This part seals the door of the machine's control cabinet. It sits on the door's flat inner face and meets a fixed steel edge round the cabinet's opening.

All positions count from the door's centre. The steel edge is 2 mm thick. Its centre line is a rectangle 532 mm wide and 560 mm high with 14 mm corner radii, set 14 mm toward the lock side and centred in height. With the door shut, the edge stops 5.5 mm from the door's inner face.

Room on the door:
- its folded walls stand 296.5 mm from the centre on all four sides;
- two lock barrels, 20.8 mm across, sit 260 mm out on the lock side, 205 mm above and below the centre;
- the hinge arms come in to 265.5 mm on the other side.

Two hand-turned locks pull the door shut, so it must close easily, and the door won't be perfectly flat. It is opened for service in a cleanroom where surfaces are wiped with alcohol. Quantity: 10 a year.

Foam gives way under a door that is closed by hand, and it fills small gaps where the sheet is uneven. It must be a soft closed-cell sponge of EPDM, which withstands alcohol; an open-cell foam would soak it up and shed particles in the cleanroom. At 8 mm thick, it is pressed down to 5.5 mm by the steel edge. That is 2.5 mm, or 31%, so a door that bows out by 1 mm still leaves 1.5 mm of squeeze.

The band is 14 mm wide and centred on the edge's line, which leaves 6 mm of foam on either side of the 2 mm edge for a door that hangs slightly off. There is little room for more: the band's inner side passes the lock barrels by 2.6 mm. It clears the hinge arms by 6.5 mm and the door's walls by at least 9.5 mm.

The seal is one closed ring, 546 × 574 mm outside, because strips joined at the corners would give four places to leak. It is cut flat from sheet. The middle is lost, but at ten a year that costs less than a mould or a cutting die. The flat back is glued to the door.

The model, in FreeCAD:

```python
"""Cabinet seal."""

import FreeCAD as App
import Part
from FreeCAD import Vector

CABINET_OPENING = ((-278, 250), 556)
COLLAR_LAND = 2
COLLAR_BEND = 14
SEAL_WIDTH = 14
SEAL_THICK = 8


def ends(size):
    """(from, to) of a size that is given so, or as one centred length."""
    return sorted(size) if isinstance(size, tuple) else (-size / 2, size / 2)


def span(pair):
    return pair[1] - pair[0]


def block(x, y, z, radius=0):
    """A rectangle, with round corners if a radius is given, extruded along z."""
    x, y, z = ends(x), ends(y), ends(z)
    box = Part.makeBox(span(x), span(y), span(z), Vector(x[0], y[0], z[0]))
    if not radius:
        return box
    upright = [e for e in box.Edges if e.BoundBox.ZLength > span(z) / 2]
    return box.makeFillet(radius, upright)


def round_opening(width, height):
    """A band on the line of the cabinet's seal."""
    (left, right), tall = CABINET_OPENING
    blocks = []
    for edge in (width / 2, -width / 2):
        beyond = COLLAR_LAND + edge
        blocks.append(block((left - beyond, right + beyond), tall + 2 * beyond, (0, height), COLLAR_BEND + edge))
    outer, inner = blocks
    return outer.cut(inner)


seal = round_opening(SEAL_WIDTH, SEAL_THICK)

result = seal
Part.show(result)
```
